On each side of a carrying robot a beam shares load between a drive wheel and the caster behind it; 2,000 are needed a year. With the wheel's axle as datum, it takes a hub reducer with an 82 mm pilot and six M6 screws on a 98 mm circle. A pivot hub of 32 mm, with four M6 screws on 45 mm, sits 105 mm behind at axle height. The caster's 10 mm steel arm, to be welded on, has its underside 8 mm above the axle and its front end 139 mm behind it. A fixed stop with a 22 mm rubber sleeve stands 75 mm ahead and must allow 3° of swing each way. The wheel carries 840 N, 41 mm outboard of the beam. The caster bears up to 520 N as far as 264 mm back. Keep 20 mm off the floor, which is 80 mm below the axle.

The reducer and the pivot hub bolt on from the side, so a flat plate does the job: 12 mm S355, laser-cut, with both round seats and the reducer's bolt circle then machined in one set-up. That keeps axle and pivot parallel.

Round the reducer the plate is 108 mm deep, which leaves 13 mm of steel above and below the pilot and stays 26 mm off the floor. Behind the pivot the top steps down to 8 mm above the axle, so the caster's arm lies on the edge and is welded there. This step is the weakest place: 520 N × 129 mm = 67 Nm on a section 35 mm deep gives 27 MPa. The wheel's offset adds 840 × 41 = 34 Nm of twist, about 10 MPa in the plate just ahead of the pivot hub, where it is 70 mm deep. Both leave ample room for knocks.

Ahead of the axle, a slot curved about the pivot surrounds the stop. It is 23.6 mm wide, so the 22 mm sleeve has 0.8 mm on either side and meets the slot's ends at 3°.

The model, in CadQuery:

```python
"""Rocker. Drawn flat about the axle."""

import math
import cadquery as cq

CASTER_H = 88
WHEEL_D = 160
AXLE_Z = WHEEL_D / 2
ROCKER_T = 12
ROCKER_HALF = 31
ROCKER_SWING = 3
ROCKER_NOSE = 98
ROCKER_STEP = -135
ROCKER_TAIL = -185
REDUCER_PILOT = 82
REDUCER_PCD = 98
PIVOT_Y = -105
PIVOT_HUB_D = 32
PIVOT_PCD = 45
BUFFER_Y = 75
BUFFER_D = 22
FREE = {3: 3.4, 4: 4.5, 5: 5.5, 6: 6.6, 8: 9}  # ISO 273 clearance holes


def sin(angle):
    return math.sin(math.radians(angle))


def cos(angle):
    return math.cos(math.radians(angle))


def polar(radius, angle, about=(0, 0)):
    return about[0] + radius * cos(angle), about[1] + radius * sin(angle)


def ring(pcd, count, start=0, about=(0, 0)):
    return [polar(pcd / 2, start + 360 * k / count, about) for k in range(count)]


reach, seat, play = BUFFER_Y - PIVOT_Y, CASTER_H - AXLE_Z, 0.8
slot = ROCKER_SWING - math.degrees(play / reach)
tail = [(-70, ROCKER_HALF), (ROCKER_STEP, ROCKER_HALF), (ROCKER_STEP, seat), (ROCKER_TAIL, seat), (ROCKER_TAIL, -14)]
pivot = (PIVOT_Y, 0)
slot_r = BUFFER_D / 2 + play
inner, outer = reach - slot_r, reach + slot_r

rocker = (
    cq.Workplane("XY")
    .polyline([(-30, -54), (30, -54), (ROCKER_NOSE, -ROCKER_HALF), (ROCKER_NOSE, ROCKER_HALF), (30, 54), (-30, 54), *tail])
    .close()
    .extrude(ROCKER_T)
    .edges("|Z")
    .fillet(4)
)

# buffer slot, curved about the pivot
rocker = (
    rocker.faces(">Z")
    .workplane(origin=(0, 0, 0))
    .moveTo(*polar(outer, -slot, pivot))
    .threePointArc(polar(outer, 0, pivot), polar(outer, slot, pivot))
    .threePointArc(polar(slot_r, slot + 90, polar(reach, slot, pivot)), polar(inner, slot, pivot))
    .threePointArc(polar(inner, 0, pivot), polar(inner, -slot, pivot))
    .threePointArc(polar(slot_r, -slot - 90, polar(reach, -slot, pivot)), polar(outer, -slot, pivot))
    .close()
    .cutThruAll()
)

# reducer and pivot holes
rocker = (
    rocker.faces(">Z")
    .workplane(origin=(0, 0, 0))
    .hole(REDUCER_PILOT)
    .pushPoints(ring(REDUCER_PCD, 6))
    .hole(FREE[6])
    .pushPoints([pivot])
    .hole(PIVOT_HUB_D)
    .pushPoints(ring(PIVOT_PCD, 4, 45, pivot))
    .hole(6)
)

result = rocker
```
